When the butler figure opens its mouth, a row of upper teeth should show. The row is glued under the upper lip of a carved wooden face.

- Lip edge: an arc through the mouth's middle and two points 26 to each side and 6 higher, where the mouth's corners are rounded to 5. Its underside runs straight back for about 30 mm.
- Lower teeth: with the mouth shut, their tips stand 9.2 below the lip's edge in the middle, and rise to the sides on a radius of 49. The rows must never touch.
- The row should curve backward at the sides, as in a real mouth.
- No working load, but a curious finger may reach it.
- Ivory colour without paint.
- 12 a year.

Eight small rounded teeth on a doubly curved base would be slow to carve and fragile in wood. I print them in one piece in PA12. The tumbler then smooths them, a dye bath turns the white print ivory, and at this volume no mould is justified.

The base is a gum plate 1.6 mm thick and 40 mm wide. Its upper face has the lip's own radius: (26² + 6²) / (2 × 6) = 59.3 mm. It therefore beds on the lip and glues over a broad area.

Each tooth is 5 mm wide and 5 mm deep, with edges rounded to 1.4 mm for fingers. The teeth's front faces follow a 34 mm radius toward the back, with about 0.5 mm between neighbours so that they read singly. Their tips hang 5.8 mm below the lip, which leaves 3.4 mm to the lower row in the middle when the mouth is shut. The lower row curves up more tightly, so the gap shrinks to about 2.7 mm at the outermost teeth, and the rows still stay apart.

CAD program (FreeCAD, mm):

```python
"""Upper teeth."""

import math
import FreeCAD as App
import Part
from FreeCAD import Vector

JAW_W = 50
JAW_SLIT = 1
SMILE = 6
TEETH_R = 34
TOOTH_W = 6
TOOTH_H = 6.5
half_width = JAW_W / 2 + JAW_SLIT
way = -1

bow = (half_width ** 2 + SMILE ** 2) / (2 * SMILE)
outer = bow + 0.8 - 0.8 * way
inner = bow - 0.8 - 0.8 * way
x_end = 40 / 2
z_outer = bow - math.sqrt(outer ** 2 - x_end ** 2)
z_inner = bow - math.sqrt(inner ** 2 - x_end ** 2)

a = Vector(-x_end, 0, z_outer)
b = Vector(x_end, 0, z_outer)
c = Vector(x_end, 0, z_inner)
d = Vector(-x_end, 0, z_inner)
profile = Part.Wire([
    Part.Arc(a, Vector(0, 0, bow - outer), b).toShape(),
    Part.LineSegment(b, c).toShape(),
    Part.Arc(c, Vector(0, 0, bow - inner), d).toShape(),
    Part.LineSegment(d, a).toShape(),
])
row = Part.Face(profile).extrude(Vector(0, 20, 0))
row = row.common(Part.makeCylinder(TEETH_R - 1, 30, Vector(0, TEETH_R, -15)))

tooth = Part.makeBox(TOOTH_W - 1, 5, TOOTH_H - 1,
                     Vector(-(TOOTH_W - 1) / 2, -2.5, -(TOOTH_H - 1) / 2))
tooth = tooth.makeFillet(1.4, tooth.Edges)

teeth = []
for k in range(8):
    turn = (k - 3.5) * (TOOTH_W - 0.2) / (TEETH_R - 1)
    x = (TEETH_R - 2.5) * math.sin(turn)
    y = TEETH_R - (TEETH_R - 2.5) * math.cos(turn)
    swing = App.Placement(Vector(0, y, bow),
                          App.Rotation(Vector(0, 1, 0), -math.degrees(math.asin(x / bow))))
    drop = App.Placement(Vector(0, 0, way * (TOOTH_H / 2 - 0.2) - bow),
                         App.Rotation(Vector(0, 0, 1), math.degrees(turn)))
    teeth.append(tooth.transformed((swing * drop).toMatrix()))

result = row.multiFuse(teeth).removeSplitter()
Part.show(result)
```
